Hold a battery pack down in its tray. The pack is 92 mm wide (x), 68 mm long (y) and weighs 1.6 kg. It stands on 4 mm of foam, which should be pressed by 1 mm so that the pack never rattles.

Datum: the pack's middle, at the level of the tray's two side flanges.

- **Flanges:** one each side, from x 48 to 65, y −11 to 28, with an M4 nut at x ±58.25, y 7.
- **Pack:** its top stands 41 mm above the flanges before it is pressed.
- **Cover:** its ceiling is at 43.5 mm.
- **Charge plug:** on the pack's +x side at y −17, 8 mm wide; it must stay free to pull out.

Take 80 N upward for a hard knock, five times the pack's weight. The clamp comes off whenever the battery is changed. Volume: 1,000 a year.

The foam sets the key dimension. The underside must sit 40 mm above the flanges, 1 mm lower than the loose pack, so that screwing the feet flat gives the right squeeze with nothing to adjust.

A bent strap does that in one piece: 5052 sheet, 2 mm thick and 24 mm wide, with four bends. Its top ends at 42 mm, 1.5 mm under the cover. Thicker sheet would use up that gap.

80 N at the middle of a 94.5 mm span gives at most 1,890 N mm. On a section of 24 x 2 mm that is 118 MPa, below the sheet's yield of about 190.

The legs stand 92.5 mm apart inside, a quarter of a millimetre clear of the pack on each side. They end at y −5, 8 mm from the charge plug. The feet have 5 mm holes, which take up the bends' tolerance.

CAD program (build123d, mm):

```python
"""Battery clamp."""

from build123d import *

WIDE = {4: 5, 5: 6, 6: 7.5}  # wide holes by screw size; here they take up the bends' tolerance
CHASSIS_Z, CHASSIS_T = 18, 3
BASE_Z = CHASSIS_Z + CHASSIS_T
SHEET_T, BEND_R = 2, 2
BATTERY = (92, 68, 116)
BATTERY_PLAY = 0.25
FOAM_T = 4
FOAM_SQUEEZE = 1
BATTERY_WALL_H = 81
CLAMP_Y, CLAMP_W, CLAMP_FOOT, CLAMP_SCREW_OUT = 7, 24, 17, 10  # the clamp's feet and screws, measured from the side walls
BATTERY_Z = BASE_Z + SHEET_T + FOAM_T - FOAM_SQUEEZE
UP = (Align.CENTER, Align.CENTER, Align.MIN)


def bent(plane, line, t=SHEET_T, r=BEND_R):
    """Section of a sheet that is bent along a middle line."""
    line = [Vector(p) for p in line]
    ways = [(b - a).normalized() for a, b in zip(line, line[1:])]
    left, right, radii = [], [], []
    for p, a, b in zip(line, ways[:1] + ways, ways + ways[-1:]):
        shift = Vector(-a.Y - b.Y, a.X + b.X) * (t / 2 / (1 + a.dot(b)))
        left.append(p + shift)
        right.append(p - shift)
        if turn := round(a.cross(b).Z, 6):
            radii += [(p + shift, r + t * (turn < 0)), (p - shift, r + t * (turn > 0))]
    with BuildSketch(plane) as section:
        Polygon(*right, *left[::-1], align=None)
        for corner, radius in radii:
            fillet(section.vertices().sort_by_distance(corner)[0], radius)
    return section.sketch


BATTERY_WALL_X = BATTERY[0] / 2 + BATTERY_PLAY + SHEET_T / 2
CLAMP_SCREWS = [(side * (BATTERY_WALL_X + SHEET_T / 2 + CLAMP_SCREW_OUT), CLAMP_Y) for side in (-1, 1)]
CLAMP_H = BATTERY_Z + BATTERY[2] - BASE_Z - BATTERY_WALL_H

half = [(BATTERY_WALL_X, CLAMP_H + SHEET_T / 2), (BATTERY_WALL_X, SHEET_T / 2), (BATTERY_WALL_X + SHEET_T / 2 + CLAMP_FOOT, SHEET_T / 2)]
with BuildPart() as clamp:
    extrude(bent(Plane.XZ.offset(-CLAMP_Y), [(-x, z) for x, z in half[::-1]] + half), CLAMP_W / 2, both=True)
    with Locations(*CLAMP_SCREWS):
        Cylinder(WIDE[4] / 2, SHEET_T, align=UP, mode=Mode.SUBTRACT)

result = clamp.part
```
